- Cover for the brush motor on the end of a panel-washing head. It carries no motor weight, but takes knocks and spray.
- Datum: the brush axis on the end plate's outer face; x outward, y toward the chassis, z up. Seen from outside, the chassis lies to the left.
- Inside: a gearbox 58 across and 33 deep on the axis, and a motor can 42 across along y, from y 29 to 101, centred at x 14.5, z 7.
- The motor is sealed to IP65. It gives off 21 W at its rated load, most of it through a bracket to the head's aluminium beam, and needs air for the rest.
- The plate has M4 threads at (y, z) = (10, 40), (83, 39), (95, 39) and (70, −26). Its back edge is at y 105.
- A 5 mm lead comes from behind that edge at y 118, z −5, through a grommet for a 16 mm hole.
- Room: x up to 50; 53 below the axis; behind the plate's edge, 18 inward of its outer face.
- 100 a year.

Air has to pass while spray from above and from outside is kept off, so the openings face down and inward. Splash from the glass can still come up through the slots; the motor's own sealing has to bear it, and the water runs out the same way. Ten slots of 4 × 22 mm in the underside let air in. Three of 16 × 4 sit high in the inner wall of the part that wraps behind the plate, and let it out. In still air, with 30 K of warming and a rise of about 50 mm, their 192 mm² pass some 0.04 l/s, which carries off about 1 W. The vents only help: the bracket has to do the main cooling.

The shell is 40 mm deep with 2.5 mm walls, which leaves 2 mm over the motor can and 4.5 over the gearbox. It swells to 46 mm below the axis round the gearbox and steps up to 20 under the can. Behind the plate it returns 17 mm inward, and the lead enters there through its grommet.

Four lugs, 4 mm thick, take the M4 screws. A bevel and a small chamfer break the outer edges. Inside, the bevel passes the gearbox's upper rim at 1 mm, the tightest gap in the cover.

Powder-printed PA12 suits this hollow shape with its return and slots: it needs no supports inside and no mould for 100 a year.

The model, in CadQuery:

```python
"""Drive housing. Open toward the end plate, whose outer face is x = 0. Outward is -x here, where the brief counts x outward."""

import cadquery as cq
from math import pi, sin

CLEAR = {3: 3.4, 4: 4.5, 5: 5.5, 6: 6.6}
PLATE_X = 313
PLATE_T = 15
PLATE_FLANGE = 10
BEAM_Y = 95
CASE_X, CASE_END, CASE_TOP, CASE_LOW, CASE_WALL, CASE_SWELL, CASE_RETURN, CASE_BEVEL = 368, 131, 33, -20, 2.5, 46, 17, 6
CASE_SCREWS, CASE_LEAD, GROMMET_HOLE = [(10, 40), (83, 39), (95, 39), (70, -26)], (118, -5), 16
CASE_VENTS, CASE_OUTLETS = [*range(-14, 19, 8), *range(62, 100, 8)], (12, 18, 24)  # air enters underneath and leaves high in the inner wall


def block(xs, ys, zs):
    size = [v[1] - v[0] for v in (xs, ys, zs)]
    return cq.Workplane("XY").box(*size, centered=False).translate((xs[0], ys[0], zs[0]))


depth, step = CASE_X - PLATE_X - PLATE_T, BEAM_Y + PLATE_FLANGE + 0.5
# (y, z) or (y, z, corner radius)
side = [(-CASE_SWELL, -CASE_SWELL, CASE_SWELL - 1), (20, -CASE_SWELL, 30), (54, CASE_LOW), (CASE_END, CASE_LOW, 3), (CASE_END, CASE_TOP, 3), (-CASE_SWELL, CASE_TOP, 32)]


def bevel(size):
    corners = [(-depth, CASE_TOP - size), (-depth, CASE_TOP), (size - depth, CASE_TOP)]
    return cq.Workplane("XZ").polyline(corners).close().extrude(CASE_END, both=True)


housing = cq.Workplane("YZ").polyline([c[:2] for c in side]).close().extrude(-depth)
for y, z, r in [c for c in side if len(c) > 2]:
    housing = housing.edges(cq.selectors.NearestToPointSelector((-depth / 2, y, z))).fillet(r)

room = (
    housing.faces(">X").wires().toPending()
    .offset2D(-CASE_WALL)
    .extrude(CASE_WALL - depth, combine=False)
    .cut(bevel(CASE_BEVEL + CASE_WALL / sin(pi / 4)))
)

end_return = block((0, CASE_RETURN), (step, CASE_END), (CASE_LOW, CASE_TOP)).edges("|X and >Y").fillet(3)
screw_lugs = (
    cq.Workplane("YZ")
    .pushPoints([(y, z - 4 * (1 if z > 0 else -1)) for y, z in CASE_SCREWS])
    .slot2D(8 + 10, 10, 90)
    .extrude(-4)
)
lead_hole = (
    cq.Workplane("YZ", origin=(CASE_RETURN, *CASE_LEAD))
    .circle(GROMMET_HOLE / 2)
    .extrude(-CASE_WALL)
)
vents = (
    cq.Workplane("XY")
    .pushPoints([((8 - depth - 10) / 2, y) for y in CASE_VENTS])
    .rect(depth - 18, 4)
    .extrude(-CASE_SWELL)
)
outlets = (
    cq.Workplane("YZ")
    .pushPoints([(CASE_LEAD[0], z) for z in CASE_OUTLETS])
    .rect(16, 4)
    .extrude(CASE_RETURN)
)
screw_holes = cq.Workplane("YZ").pushPoints(CASE_SCREWS).circle(CLEAR[4] / 2).extrude(-4)

housing = (
    housing.faces("<X").edges().chamfer(1.5)
    .cut(bevel(CASE_BEVEL))
    .union(end_return)
    .union(screw_lugs)
    .cut(room)
    .cut(block((0, CASE_RETURN - CASE_WALL), (step + CASE_WALL, CASE_END - CASE_WALL - 1), (CASE_LOW + CASE_WALL + 1, CASE_TOP - CASE_WALL - 1)))
    .cut(lead_hole)
    .cut(vents)
    .cut(outlets)
    .cut(screw_holes)
)

result = housing
```
